This is the left wall of a baby-changing tray that stands on a dresser. Take as datum the foot of its front end, on the inner face. The tray's front wall, 18 mm thick and 79 mm high, butts on the inner face between 3 and 21 mm back; its end has an M6 nut in line with a point 14 mm back and 48 mm up, and an 8 mm dowel 12 mm back and 20 mm up. The rear wall, 18 mm thick and 94 mm high at this corner, lies across the end 430 mm back; it takes an M6 x 50 bolt from behind, 7 mm out from the inner face and 22 mm up, and an 8 mm dowel 9 mm out and 62 mm up. A child may push outward with 133 N. The wall stands loose on the dresser's top, must reach at least 70 mm above it, and can come apart again with a hex key. 20,000 are made a year.

The wall is 18 mm MDF, 430 mm long and 85 mm high, between its two neighbours in height. A 133 N push at mid-length gives 14,300 N mm and 3.1 MPa, with about 2 mm of bow.

At the front, the bolt comes through from outside. Its head would catch a sleeve, so it lies in a counterbore 15.5 mm wide and 2.5 mm deep. The dowel's hole is blind, 13 mm deep, and does not show.

At the rear the roles change: here the end of this wall receives the bolt, 22 mm up, into a barrel nut whose bore opens on the inner face. A dowel at 62 mm keeps the joint from turning.

The exposed upper front corner has an 8 mm radius, and the edges in reach are rounded to 4 mm. The lower edges and the rear end stay square, so that they close tightly on the top and the rear wall.

The part in FreeCAD (millimetres):

```python
"""Left tray side. The origin is the foot of the front end, on the inner face."""

import FreeCAD as App
import Part
from FreeCAD import Vector

BOARD, PANEL = 18, 6  # boards and rails; thin panels
FACE = 228
REAR = FACE + PANEL  # top, back and tray end flush
TRAY_FRONT = -214
TRAY_SETBACK = 3
TRAY_R = 4
TRAY_CORNER = 8
TRAY_SIDE_H = 85
TRAY_L = REAR - BOARD - TRAY_FRONT
FRONT_BOLT_Z, HEAD_BORE, HEAD_SUNK = 48, 15.5, 2.5
FRONT_DOWEL_Z, REAR_BOLT_Z, REAR_DOWEL_Z = 20, 22, 62
DOWEL_D = 8
DOWEL_L = 30
DOWEL_IN = 12
BARREL_D, BARREL_L, BARREL_REACH, BOLT_L, BOLT_HOLE = 10, 14, 26, 50, 7
BARREL_AXIS = BARREL_L / 2

X, Y = Vector(1, 0, 0), Vector(0, 1, 0)

y = TRAY_SETBACK + BOARD
wall = Part.makeBox(BOARD, TRAY_L, TRAY_SIDE_H, Vector(-BOARD, 0, 0))
corner = [
    e for e in wall.Edges
    if e.CenterOfMass.y < 1 and e.CenterOfMass.z > TRAY_SIDE_H - 1
]
wall = wall.makeFillet(TRAY_CORNER, corner)

# Rounds the edges of both faces, but for those on the floor and at a butted end.
rounded = []
for edge in wall.Edges:
    c = edge.CenterOfMass
    on_face = abs(c.x + BOARD / 2) > BOARD / 2 - 1
    if on_face and c.z > 1 and c.y < TRAY_L - 1:
        rounded.append(edge)
wall = wall.makeFillet(TRAY_R, rounded)

bolt = Vector(-BOARD, y - BARREL_AXIS, FRONT_BOLT_Z)
dowel = Vector(0, y - BOARD / 2, FRONT_DOWEL_Z)
holes = [
    Part.makeCylinder(BOLT_HOLE / 2, BOARD, bolt, X),
    Part.makeCylinder(HEAD_BORE / 2, HEAD_SUNK, bolt, X),
    Part.makeCylinder(DOWEL_D / 2, DOWEL_IN + 1, dowel, -X),
]

# The bolt's hole from a tray wall's end, and the barrel nut's across it.
bolt = Vector(-BARREL_AXIS, TRAY_L, REAR_BOLT_Z)
barrel = Vector(0, TRAY_L - BARREL_REACH, REAR_BOLT_Z)
holes += [
    Part.makeCylinder(BOLT_HOLE / 2, BOLT_L - BOARD + HEAD_SUNK + 4, bolt, -Y),
    Part.makeCylinder((BARREL_D + 0.2) / 2, BARREL_L + 0.5, barrel, -X),
]

dowel = Vector(-BOARD / 2, TRAY_L, REAR_DOWEL_Z)
holes.append(Part.makeCylinder(DOWEL_D / 2, DOWEL_L - DOWEL_IN + 1, dowel, -Y))

for hole in holes:
    wall = wall.cut(hole)

result = wall
Part.show(result)
```
